At the free end of a tilting machine table, a standing support holds the bearing of a hollow journal above the base. Measured from the journal's axis and the support's inner face (z 0), a roller bearing 460 across lies at z 106 to 180, a 370 seal round the 330 journal at z 2 to 20, and a cap closes the back at z 200 with eight M12 on 498; two M16 set screws, fitted with thread sealant, close the holes at x ±201 in the front through which the bearing is pushed out; the base's pad is 470 below, under a 1 mm shim on each side, with two 18 mm keys on the centre line standing 4 proud and four M20 screws from below at x ±310, z 50 and 150. Twenty a year are needed, each taking 20 kN downward in flood coolant, and 1,500 kg on two M24 hoist rings at its back when the table is craned.

Twenty kilonewtons is little for a casting this size; what counts is that the bearing stays in line. I choose grey iron, sand-cast round a core and stress-relieved, with the seats ground in one holding so that seal and bearing share an axis.

The bearing sits in a drum with a 38 mm wall, tied to the outer shell by front and back walls of 22. The bore is open to the back, so the bearing goes in after the support stands over the journal, and it stops against a shoulder. The foot is 820 wide and 54 thick. Two windows in it let the core out, on either side of a 60 mm middle rib that carries the key slot; the screws lie outside them. The hoist threads are 42 deep, in bosses of 66. One degree of draft lets the pattern out, and the milled edges beside cast skin are broken by 2.

CAD program (FreeCAD, mm):

```python
"""Tail support."""

import math
import FreeCAD as App
import Part
from FreeCAD import Vector

AXIS_H = 570
PAD_H = 100
HALF = 410  # half width of the foot
FOOT = PAD_H - AXIS_H  # the top of the base's pad, measured from the journal's axis
TOE_H = 45
TAIL_R = 362
TAIL_T = 200
KEY_W = 18
KEY_SLOT = 4.4
DRAFT = 1
CAST_BREAK = 2
FOOT_WALL = 55
HOIST_M = 24
HOIST_DEPTH = 42
HOIST_BOSS = 66
JOURNAL_R = 165
TAIL_BEARING, TAIL_BEARING_R, TAIL_SHOULDER_R, TAIL_SEAL_W = (106, 180), 230, 216, 18  # NU1060, from the support's inner face
TAIL_WALL = 22
TAIL_DRUM_R = 268
THIN_SHIM_T = 1
TAIL_FOOT = FOOT + THIN_SHIM_T
PITCH = {3: 0.5, 4: 0.7, 5: 0.8, 6: 1, 8: 1.25, 10: 1.5, 12: 1.75, 16: 2, 20: 2.5, 24: 3}
UP = Vector(0, 0, 1)
DOWN = Vector(0, 0, -1)
PLUS_Y = Vector(0, 1, 0)


def polar(r, angle):
    return r * math.cos(math.radians(angle)), r * math.sin(math.radians(angle))


def circle(d, count, start=0):
    return [polar(d / 2, start + 360 * k / count) for k in range(count)]


def on_z(points, z):
    return [Vector(x, y, z) for x, y in points]


def on_y(points, y):
    return [Vector(x, y, z) for x, z in points]


TAIL_CAP_BOLTS = circle(498, 8, 22.5)
PULLER_HOLES = circle(402, 2)
TAIL_FEET = [(x, z) for x in (-310, 310) for z in (50, 150)]


def bevelled(profile):
    """The corners of a profile; a third number chamfers that corner."""
    out = []
    for before, corner, after in zip(profile[-1:] + profile[:-1], profile, profile[1:] + profile[:1]):
        if len(corner) == 2:
            out.append(corner)
            continue
        for other in (before, after):
            share = corner[2] / math.dist(corner[:2], other[:2])
            out.append((corner[0] + (other[0] - corner[0]) * share, corner[1] + (other[1] - corner[1]) * share))
    return out


def polygon(points):
    return Part.Face(Part.makePolygon(points + points[:1]))


def revolved(profile):
    """A profile of (radius, z) turned round the Z axis."""
    face = polygon([Vector(r, 0, z) for r, z in bevelled(profile)])
    return face.revolve(Vector(0, 0, 0), UP, 360)


def line(start, end):
    return Part.LineSegment(start, end).toShape()


def arc(start, end, centre):
    """The short arc between two points."""
    out = (start - centre) + (end - centre)
    middle = centre + out * ((start - centre).Length / out.Length)
    return Part.Arc(start, middle, end).toShape()


def symmetric(points, z, top, inner=None):
    """A closed wire from its right half. A point's third item is the centre of the arc that leads to it.
    top, inner: where the arcs that join the halves cross the Y axis (None: a straight line)."""
    right, left = [], []
    for before, point in zip(points, points[1:]):
        for side, edges in ((1, right), (-1, left)):
            start = Vector(side * before[0], before[1], z)
            end = Vector(side * point[0], point[1], z)
            if side < 0:
                start, end = end, start
            if len(point) == 3:
                edges.append(arc(start, end, Vector(side * point[2][0], point[2][1], z)))
            else:
                edges.append(line(start, end))
    (x0, y0), (x1, y1) = points[0][:2], points[-1][:2]
    if inner is None:
        joint = line(Vector(x1, y1, z), Vector(-x1, y1, z))
    else:
        joint = Part.Arc(Vector(x1, y1, z), Vector(0, inner, z), Vector(-x1, y1, z)).toShape()
    crown = Part.Arc(Vector(-x0, y0, z), Vector(0, top, z), Vector(x0, y0, z)).toShape()
    return Part.Wire(right + [joint] + left[::-1] + [crown])


def tapped(at, way, m, thread, through=False):
    """The tools for a pattern of tapped holes: their mouths and the way into the metal."""
    if through:
        profile = [(0, 0), (m / 2, 0), (m / 2, thread + 0.5), (0, thread + 0.5)]
    else:
        d = round(m - PITCH[m], 1)
        depth = thread + math.ceil(2.5 * PITCH[m])
        profile = [(0, 0), (m / 2, 0), (m / 2, thread), (d / 2, thread), (d / 2, depth), (0, depth + 0.3 * d)]
    tool = revolved(profile)
    return [tool.transformed(App.Placement(p, App.Rotation(UP, way)).toMatrix()) for p in at]


def tail_outline(z, foot=FOOT):
    inset = z * math.tan(math.radians(DRAFT))
    toe = FOOT + TOE_H
    r = 8
    return symmetric([
        (TAIL_R - inset, 0),
        (TAIL_R - inset, toe + r),
        (TAIL_R + r, toe - inset, (TAIL_R + r, toe + r)),
        (HALF - r, toe - inset),
        (HALF - inset, toe - r, (HALF - r, toe - r)),
        (HALF - inset, foot),
    ], z, TAIL_R - inset)


TAIL_WINDOWS = (30, 265)  # the core leaves by two windows in the foot, beside the middle rib
TAIL_HOISTS = [polar(315, angle) for angle in (55, 125)]  # on its back, each in a boss


def tail_chamber():
    """The cored room round the bearing drum"""
    r = TAIL_R - TAIL_WALL - 3
    floor = FOOT + FOOT_WALL
    end = FOOT - 20
    rib, window = TAIL_WINDOWS
    f = 12
    # the fillet between the middle rib and the drum
    x = rib + f
    y = -math.sqrt((TAIL_DRUM_R + f) ** 2 - x ** 2)
    share = TAIL_DRUM_R / (TAIL_DRUM_R + f)
    inside = symmetric([
        (r, 0),
        (r, floor + f),
        (r - f, floor, (r - f, floor + f)),
        (window + f, floor),
        (window, floor - f, (window + f, floor - f)),
        (window, end),
        (rib, end),
        (rib, y),
        (x * share, y * share, (x, y)),
    ], TAIL_WALL, r, TAIL_DRUM_R)
    room = Part.Face(inside).extrude(Vector(0, 0, TAIL_T - 2 * TAIL_WALL))
    room = room.makeFillet(6, [e for e in room.Edges if e.BoundBox.ZLength < 0.1 and e.CenterOfMass.y > FOOT - 19])
    for place in on_z(TAIL_HOISTS, TAIL_T - HOIST_BOSS):
        room = room.cut(Part.makeCylinder(52, HOIST_BOSS, place))
    return room


TAIL_SEAL_R, TAIL_LIP = JOURNAL_R + 20, 32
TAIL_BORE = [(0, 0), (TAIL_SEAL_R + 1, 0), (TAIL_SEAL_R, 1), (TAIL_SEAL_R, TAIL_SEAL_W + 2), (JOURNAL_R + 5, TAIL_SEAL_W + 2), (JOURNAL_R + 5, TAIL_LIP),
             (TAIL_SHOULDER_R - 3, TAIL_LIP, 3), (TAIL_SHOULDER_R, TAIL_BEARING[0]), (TAIL_BEARING_R, TAIL_BEARING[0]), (TAIL_BEARING_R, TAIL_T - 1), (TAIL_BEARING_R + 1, TAIL_T), (0, TAIL_T)]
PULLER = tapped(on_z(PULLER_HOLES, 0), UP, 16, TAIL_LIP, through=True)
TAIL_SUPPORT_HOLES = [PULLER, tapped(on_z(TAIL_CAP_BOLTS, TAIL_T), DOWN, 12, 23), tapped(on_y(TAIL_FEET, TAIL_FOOT), PLUS_Y, 20, 35),
                      tapped(on_z(TAIL_HOISTS, TAIL_T), DOWN, HOIST_M, HOIST_DEPTH)]


def tail_block():
    """The casting's outside, with its foot and its back milled and its edges broken."""
    block = Part.makeLoft([tail_outline(0, FOOT - 10), tail_outline(TAIL_T, FOOT - 10)], True, True)
    block = block.makeChamfer(CAST_BREAK, [e for e in block.Edges if e.BoundBox.ZLength < 0.1])
    over = 20  # how far the tools reach past the casting
    # the foot, with its two long edges
    x, y = HALF + over, TAIL_FOOT
    milled = polygon([
        Vector(-x, y, CAST_BREAK),
        Vector(-x, y, TAIL_T - CAST_BREAK),
        Vector(-x, y + CAST_BREAK + over, TAIL_T + over),
        Vector(-x, HALF, TAIL_T + over),
        Vector(-x, HALF, -over),
        Vector(-x, y + CAST_BREAK + over, -over),
    ]).extrude(Vector(2 * x, 0, 0))
    block = block.common(milled)
    # the foot's two short edges, which lean with the draft
    lean = math.tan(math.radians(DRAFT))
    x = HALF + over * lean
    for side in (-1, 1):
        corner = polygon([
            Vector(side * (x - CAST_BREAK - over), y - over, -over),
            Vector(side * (x + over), y - over, -over),
            Vector(side * (x + over), y + CAST_BREAK + over, -over),
        ])
        block = block.cut(corner.extrude(Vector(-side * lean, 0, 1) * (TAIL_T + 2 * over)))
    return block


support = tail_block()
support = support.cut(tail_chamber())
support = support.cut(revolved(TAIL_BORE))
foot_slot = Part.makeBox(KEY_W, 2 * KEY_SLOT, TAIL_T, Vector(-KEY_W / 2, FOOT - KEY_SLOT, 0))
support = support.cut(foot_slot)
for tools in TAIL_SUPPORT_HOLES:
    support = support.cut(tools)

result = support.removeSplitter()
Part.show(result)
```
